Joins a robot's forearm to the reducer that rolls it. Datum: the roll axis and the reducer's output face, forward positive.
- Reducer: turning flange Ø84 from −18 to 0 mm, pilot Ø60, 5 mm high, and eight M3 clearance holes on Ø74. Behind it is a fixed body, Ø65, for a 65 × 85 × 8 lip seal.
- Fixed elbow: its front is at −36 mm and must not be touched.
- Forearm: end face at +52 mm, 82 mm wide and 91 mm high, with a Ø44 opening. It takes blind threads and dowels.
- A cable tube, Ø18 with a Ø40 flange, is fixed from the front and runs back through the reducer.
- Load: 44 Nm peak about the axis, up to 107 Nm in bending.
- Purge air inside, solvent mist outside.
- 200 a year; the forearm is bolted on before the elbow.

A wide reducer flange has to sit inside the part and a rectangular forearm in front, with an air passage between. A hollow box with one cross web does this. It is sand cast in A356 on one core and milled from both ends.

From the rear, a bore swallows the reducer down to the web, where a Ø60 H7 register and eight M3 threads hold it. The Ø85 seal seat lies at the mouth. The rear face stops 4 mm short of the elbow.

Since the elbow comes later, four M5 × 50 screws go in from behind through deep corner bores. They stand 70 × 78 mm apart, or 105 mm across the corners. Bending in that direction is the worst, and pulls 107 / 0.105 = 1.0 kN on one screw. Two Ø4 dowels set the angle. An O-ring round the central opening seals the front, inside the screw holes. The web's front face carries the cable tube in an 18 H7 bore.

The part in build123d (millimetres):

```python
"""Spacer. The x axis is the roll axis, forward positive; the reducer's output face, the brief's zero, lies at x = 115."""

import math
from functools import cache
from typing import NamedTuple
from build123d import *

STOCK = 2  # on cast faces that are machined
DRAFT = math.tan(math.radians(1.2))
LEAD_IN = 0.5
GROOVE = (2.7, 1.55)  # width and depth, for an O-ring of 2
PITCH = {2.5: 0.45, 3: 0.5, 4: 0.7, 5: 0.8, 6: 1, 8: 1.25, 10: 1.5, 16: 2}
CLEARANCE = {2.5: 2.9, 3: 3.4, 4: 4.5, 5: 5.5, 6: 6.6, 8: 9, 10: 11}
HEAD = {2.5: 4.5, 3: 5.5, 4: 7, 5: 8.5, 6: 10, 8: 13, 10: 16}  # ISO 4762
DRILL_POINT = 140


class Side(NamedTuple):
    """A flat face of a piece: its two axes, and the way out of the metal."""

    origin: Vector
    u: Vector
    v: Vector
    out: Vector

    def at(self, u, v, height=0):
        return self.origin + self.u * u + self.v * v + self.out * height

    def raised(self, height):
        return self._replace(origin=self.at(0, 0, height))

    def flipped(self):
        return self._replace(out=-self.out)

    def place(self, u=0, v=0, height=0):
        return Plane(self.at(u, v, height), x_dir=self.u, z_dir=self.out).location

    def seen_from(self, place):
        """The same face in the coordinates of a piece that stands at place."""
        back = place.inverse()
        move = lambda p: (back * Pos(p)).position
        origin = move(self.origin)
        return Side(origin, *(move(self.origin + w) - origin for w in self[1:]))


def side(way, level):
    """The face that looks along way ("+Y"). Points on it are (y, z), (x, z) or (x, y)."""
    axes = [Vector(1, 0, 0), Vector(0, 1, 0), Vector(0, 0, 1)]
    out = axes.pop("XYZ".index(way[1]))
    return Side(out * level, *axes, out if way[0] == "+" else -out)


def polar(r, angle, centre=(0, 0)):
    return centre[0] + r * math.cos(math.radians(angle)), centre[1] + r * math.sin(math.radians(angle))


def ring(d, count, start=0, centre=(0, 0)):
    return [polar(d / 2, start + 360 * k / count, centre) for k in range(count)]


def grid(us, vs):
    return [(u, v) for u in us for v in vs]


def oblong(u0, u1, v0, v1, r):
    """An outline is a list of circles (u, v, r), anticlockwise, with tangents between them."""
    return [(u0 + r, v0 + r, r), (u1 - r, v0 + r, r), (u1 - r, v1 - r, r), (u0 + r, v1 - r, r)]


def arcs(corners, inset=0):
    """Centre, radius, first angle and sweep of each corner of an outline that is moved in by inset. A negative radius is a hollow corner."""
    if len(corners) == 1:
        return [(corners[0][:2], corners[0][2] - inset, 0, 360)]
    ways = []
    for (u0, v0, r0), (u1, v1, r1) in zip(corners, corners[1:] + corners[:1]):
        ways.append(math.degrees(math.atan2(v1 - v0, u1 - u0) - math.acos((r0 - r1) / math.hypot(u1 - u0, v1 - v0))))
    found = []
    for (u, v, r), first, last in zip(corners, ways[-1:] + ways, ways):
        sweep = (last - first) % 360 if r > 0 else -((first - last) % 360)
        kept = max(r - inset, min(r, 3)) if r > 0 else r - inset
        centre = polar((r - inset - kept) / math.cos(math.radians(sweep / 2)), first + sweep / 2, (u, v))
        found.append((centre, kept, first, sweep))
    return found


def outline(face, corners, inset=0, height=0):
    rounds = arcs(corners, inset)
    if len(rounds) == 1:
        return Wire.make_circle(rounds[0][1], Plane(face.at(*rounds[0][0], height), x_dir=face.u, z_dir=face.out))
    spots = [[face.at(*polar(r, first + sweep * k / 2, centre), height) for k in range(3)] for centre, r, first, sweep in rounds]
    return Wire([edge for a, b in zip(spots, spots[1:] + spots[:1]) for edge in (Edge.make_three_point_arc(*a), Edge.make_line(a[2], b[0]))])


def slab(face, corners, *levels):
    """The body through an outline at several levels, each (height over the face, inset)."""
    return Solid.make_loft([outline(face, corners, inset, height) for height, inset in levels], ruled=True)


def prism(face, corners, low, high, inset=0):
    return Solid.extrude(Face(outline(face, corners, inset, low)), face.out * (high - low))


def drafted(face, corners, low, high, inset=0, draft=DRAFT):
    """A prism that narrows from low to high."""
    return slab(face, corners, (low, inset), (high, inset + draft * abs(high - low)))


def posts(face, points, r, low, high, draft=0):
    return [drafted(face, [(*p, r)], low, high, draft=draft) for p in points]


def lathe(points):
    """The body of revolution about z through (diameter, z)."""
    return Solid.revolve(Face(Wire.make_polygon([(d / 2, 0, z) for d, z in points])), 360, Axis.Z)


class Holes(NamedTuple):
    """Drilled holes. tap: (size, depth); ream: depth of an H7 fit; sink: diameter of a countersink."""

    face: Side
    points: list
    d: float
    depth: float
    tap: tuple = ()
    ream: float = 0
    sink: float = 0

    def solids(self):
        wide, deep = self.tap or (self.d, self.ream)
        core = self.d - 0.2 if self.ream else self.d
        steps = [(self.sink, 0.5), (self.sink, 0), (wide, (wide - self.sink) / 2)] if self.sink else [(wide, 0.5)]
        steps += [(wide, -deep), (core, -deep)] if deep else []
        tip = core / 2 / math.tan(math.radians(DRILL_POINT / 2))
        hole = lathe([(0, 0.5), *steps, (core, -self.depth), (0, -self.depth - tip)])
        return [hole.moved(self.face.place(*p)) for p in self.points]


class Bores(NamedTuple):
    """Flat-bottomed bores, from top over the face down to depth under it. A seat is finished to H7 and has a lead-in at the face."""

    face: Side
    points: list
    d: float
    depth: float
    top: float = STOCK + 1
    seat: bool = False

    def solids(self):
        mouth = [(self.d + 2 * LEAD_IN + 0.2, 0.1), (self.d, -LEAD_IN)] if self.seat else []
        wide = mouth[0][0] if mouth else self.d
        bore = lathe([(0, self.top), (wide, self.top), *mouth, (self.d, -self.depth), (0, -self.depth)])
        return [bore.moved(self.face.place(*p)) for p in self.points]


class Pocket(NamedTuple):
    """A milled pocket or facing cut inside an outline, from top over the face down to depth under it."""

    face: Side
    corners: list
    depth: float = 0
    top: float = STOCK + 1
    island: list = ()

    def solids(self):
        holes = [outline(self.face, self.island, 0, -self.depth)] if self.island else []
        return [Solid.extrude(Face(outline(self.face, self.corners, 0, -self.depth), holes), self.face.out * (self.depth + self.top))]


class Screws(NamedTuple):
    """A set of screws: their heads bear on seat."""

    size: float
    length: float
    seat: Side
    points: list
    kind: str = "ISO4762"

    def places(self, frame=Location()):
        return [frame * self.seat.place(*p) for p in self.points]

    def seen_from(self, place):
        return self._replace(seat=self.seat.seen_from(place))

    def clear(self, through):
        sink = 2.24 * self.size + 0.1 if self.kind == "ISO10642" else 0
        return Holes(self.seat, self.points, CLEARANCE[self.size], through + 0.3, sink=sink)

    def sunk(self, top, d=0):
        return Bores(self.seat, self.points, d or HEAD[self.size] + 1, 0, top)

    def notches(self, corners, top, d):
        """Recesses for the heads, open to the nearest edge of an outline."""
        rim, found = outline(self.seat, corners), []
        for u, v in self.points:
            way = (rim.closest_points(self.seat.at(u, v))[0] - self.seat.at(u, v)).normalized() * d / 2
            found.append(Pocket(self.seat, [(u, v, d / 2), (u + way.dot(self.seat.u), v + way.dot(self.seat.v), d / 2 + 0.5)], 0, top))
        return found

    def tapped(self, grip, through=0):
        """The threads, in a face that lies grip under the heads; through: the wall that they pass."""
        pitch = PITCH[self.size]
        deep = round(through + 2.2 * pitch if through else self.length - grip + 1.6 * pitch, 1)
        return Holes(self.seat.raised(-grip), self.points, self.size - pitch, round(deep + 1.6 * pitch, 1), (self.size, deep))


def zero_mark(face, at, angle, top=0.5):
    """One of the two notches that stand in line when an axis is at zero: it runs from at toward angle."""
    return Pocket(face, [(*at, 1.5), (*polar(7, angle, at), 1.5)], 0.8, top)


def machine(cuts):
    """Takes the machined features out of the part that is being built."""
    add([solid for cut in cuts for solid in cut.solids()], mode=Mode.SUBTRACT)


CENTRE = [(0, 0)]


class Reducer(NamedTuple):
    """A strain-wave unit with its crossed roller bearing and its oil seal, greased for life."""

    size: int
    flange_d: float
    flange: float
    body_d: float
    body: float
    pilot_d: float
    pilot: float
    output_d: float
    circle: float  # of the flange's screws
    count: int
    screw: float
    inner_circle: float
    inner_count: int
    inner_screw: float
    shaft: float
    grams: tuple  # housing, output, wave generator


J4_REDUCER = Reducer(17, 84, 18, 65, 20, 60, 5, 0, 74, 8, 3, 54, 8, 3, 25, (330, 400, 130))
ELBOW_FRONT = side("+X", 79)
J4_SEAT = ELBOW_FRONT.raised(-2)
SPACER_REAR, SPACER_FRONT, SPACER_SEAM, SPACER_SECTION = side("-X", 83), side("+X", 167), 125, oblong(-51, 51, -49.5, 49.5, 5)
J4_FLANGE = J4_SEAT.raised(J4_REDUCER.body).flipped()
J4_OUTPUT, J4_SEAL = J4_FLANGE.raised(-J4_REDUCER.flange), (65, 85, 8)
J4_OUTPUT_SCREWS = Screws(3, 25, J4_FLANGE, ring(J4_REDUCER.circle, J4_REDUCER.count, 22.5))
J4_TUBE_SEAT, J4_TUBE = side("+X", 129), (18, 15.5)
J4_TUBE_SCREWS = Screws(3, 8, J4_TUBE_SEAT.raised(3), ring(32, 3))
SPACER_SCREWS = Screws(5, 50, side("-X", 126), grid((-35, 35), (-39, 39)))
SPACER_PINS, SPACER_O_RING = grid([0], (-41, 41)), (62, 2)


@cache
def spacer_skin():
    """The parting leaves a fine ridge round its middle."""
    rear, front = SPACER_REAR.origin.X - SPACER_SEAM - STOCK, SPACER_FRONT.origin.X - SPACER_SEAM + STOCK
    return slab(side("+X", SPACER_SEAM), SPACER_SECTION, (rear, 0), (-0.6, rear * DRAFT), (0, rear * DRAFT - 0.6), (0.6, rear * DRAFT), (front, 0))


@cache
def spacer_room():
    axis, web = side("+X", 0), J4_TUBE_SEAT.origin.X + STOCK
    with BuildPart() as room:
        add(prism(axis, SPACER_SECTION, web, SPACER_FRONT.origin.X - 7, 4.5))
        add([prism(axis, oblong(y - 7 - 20 * (y < 0), y + 7 + 20 * (y > 0), z - 7 - 20 * (z < 0), z + 7 + 20 * (z > 0), 7), web, 170) for y, z in SPACER_SCREWS.points], mode=Mode.SUBTRACT)
        add(posts(SPACER_FRONT, SPACER_PINS, 6, -14, 0), mode=Mode.SUBTRACT)
        add(lathe([(0, 80), (80, 80), (80, 113), (56, 113), (56, 118), (14, 118), (14, web), (54, web), (54, 170), (0, 170)]).moved(axis.place()))
    return room.part


SPACER_CUTS = [
    Pocket(SPACER_REAR, oblong(-65, 65, -65, 65, 10)),
    Bores(SPACER_REAR, CENTRE, J4_SEAL[1], J4_SEAL[2], 0.5, seat=True),
    Bores(J4_OUTPUT, CENTRE, J4_REDUCER.flange_d + 0.4, 0, 25),
    Bores(J4_OUTPUT, CENTRE, J4_REDUCER.pilot_d, J4_REDUCER.pilot + 0.5, 0.5, seat=True),
    J4_OUTPUT_SCREWS.tapped(J4_REDUCER.flange),
    zero_mark(SPACER_REAR, (48.5, 0), 0),
    SPACER_SCREWS.sunk(44, 10),
    Pocket(SPACER_FRONT, oblong(-65, 65, -65, 65, 10)),
    Pocket(SPACER_FRONT, [(0, 0, SPACER_O_RING[0] / 2 + GROOVE[0])], GROOVE[1], 0.5, [(0, 0, SPACER_O_RING[0] / 2)]),
    Bores(J4_TUBE_SEAT, CENTRE, 44, 0),
    Bores(J4_TUBE_SEAT, CENTRE, J4_TUBE[0], 12, 0.5, seat=True),
    J4_TUBE_SCREWS.tapped(3, through=8.5),
    Holes(SPACER_FRONT, SPACER_SCREWS.points, CLEARANCE[5], 42),
    Holes(SPACER_FRONT, SPACER_PINS, 4, 8, ream=6.5),
]

with BuildPart() as spacer:
    add(spacer_skin())
    add(spacer_room(), mode=Mode.SUBTRACT)
    machine(SPACER_CUTS)

result = spacer.part
```
